On a ride-on cart, the rider's floor lies lower than the cabinet floors on either side. We need the upright piece that forms the step along each side of the rider's bay and ties the frame's front and rear beams together.

Datum: the rear face of the front beam's web, and the level on which the rider's floor lies. The rear beam is 60 mm deep, starts 609 mm back and has its top at the datum level. On it, flush with its front and rear faces, lies an 80 mm high tube, whose open end faces the bay and must be closed. The cabinet floor starts at the top of that tube. Along the bay's edge, beside your piece, runs a 40 mm square floor joist with its top at the datum level. The front beam's upper flange is 93 mm above the datum.

A rider may put 1,000 N on the floor's edge. Painted, dry hall. 120 a year.

One flat plate of 6 mm mild steel can close the tube's end, form the step and tie the beams. The outline is two rectangles in one laser cut.

The upper one runs from the front beam to the rear face of the rear beam, 669 mm. It is 80 mm high, so it covers the tube's end and finishes level with the cabinet floor's seat, 13 mm below the front beam's flange. The lower one is 609 mm long and 40 mm deep. It stops at the rear beam's front face and covers the side of the joist. The notch between them sits on the rear beam's top corner, which locates the plate for welding.

If the plate alone carried the rider at mid-span, 1,000 N × 609 / 4 = 152 N m on a 6 × 120 mm section gives 11 MPa. The plate is therefore far from its limit, and 6 mm is chosen for sound welds to the beams. With no bends or holes, the same piece fits both sides.

CAD program (CadQuery, mm):

```python
"""Bay plate, drawn lying flat: x runs back from the front beam's web, y up from the level on which the rider's floor lies."""

import cadquery as cq


class Section:
    """Stock tube, flat, angle or channel."""

    def __init__(self, w, h, wall=0):
        self.w = w
        self.h = h
        self.wall = wall


CART_W = 2235
BEAM = Section(210, 60, 6)  # height, flange, wall of the front beam
INNER_WEB_X = 1560
SILL, PLINTH = Section(60, 100, 4), Section(60, 80, 4)
REAR_BEAM_X = CART_W - SILL.w
CROSS_X = INNER_WEB_X + BEAM.wall
CROSS_L = REAR_BEAM_X - CROSS_X
BAY_PLATE_T = 6
JOIST = Section(40, 40, 3)

plate = (
    cq.Workplane("XY")
    .polyline([
        (0, -JOIST.h),
        (CROSS_L, -JOIST.h),
        (CROSS_L, 0),
        (CART_W - CROSS_X, 0),
        (CART_W - CROSS_X, PLINTH.h),
        (0, PLINTH.h),
    ])
    .close()
    .extrude(BAY_PLATE_T)
)

result = plate
```
